When a tracked robot crosses a step, the edge pushes the belt up between the wheels. This part must carry the belt there.

- It fixes under a beam 10 mm thick and 444 mm long, flat below up to its rounded ends. Datum: the middle of the underside.
- The beam has M4 threads, 9 mm deep, at 17, 118 and 206 mm either side of the datum.
- The belt's inner rib is 18 mm wide. On flat ground its top runs 6.5 mm below the beam and must not rub.
- Road wheels on both sides leave a gap 20 mm wide.
- Load: up to 820 N at one edge, with the belt sliding at 0.6 m/s, in mud and water.
- 120 a year.

The rib has to slide under load without being worn away, so I choose acetal: it is slippery, needs no grease and doesn't rust. A plain strip sawn to length is enough.

It is 6 mm thick, which leaves 0.5 mm to the rib on flat ground. The width of 18 mm supports the whole rib and clears the wheels by 1 mm a side. It is 444 mm long at the top, like the beam, and both ends are bevelled at 45 degrees so that the rib rides on instead of catching.

Six M4 button screws hold it. Their heads are 2.2 mm high and sit in counterbores 3.6 mm deep, so the strip can wear by more than 1 mm before the belt meets steel. That leaves 2.4 mm of acetal under each head.

The model, in CadQuery:

```python
"""Skid. x runs along the beam and z up; z = 0 is the sliding face, SKID_T below the brief's datum."""

import cadquery as cq

WHEEL_GAP = 20
BEAM_X = 226
SKID_T = 6
SKID_SCREWS = [(s * x, 0) for x in (17, 118, 206) for s in (1, -1)]


def make_skid():  # the belt's rib slides on it over a step's edge
    half, rib = BEAM_X - 4, WHEEL_GAP / 2 - 1
    return (
        cq.Workplane("XZ")
        .polyline([(SKID_T - half, 0), (half - SKID_T, 0), (half, SKID_T), (-half, SKID_T)])
        .close()
        .extrude(rib, both=True)
        .faces("<Z")
        .workplane(origin=(0, 0, 0))
        .pushPoints(SKID_SCREWS)
        .cboreHole(4.5, 8, 3.6)
    )


result = make_skid()
```
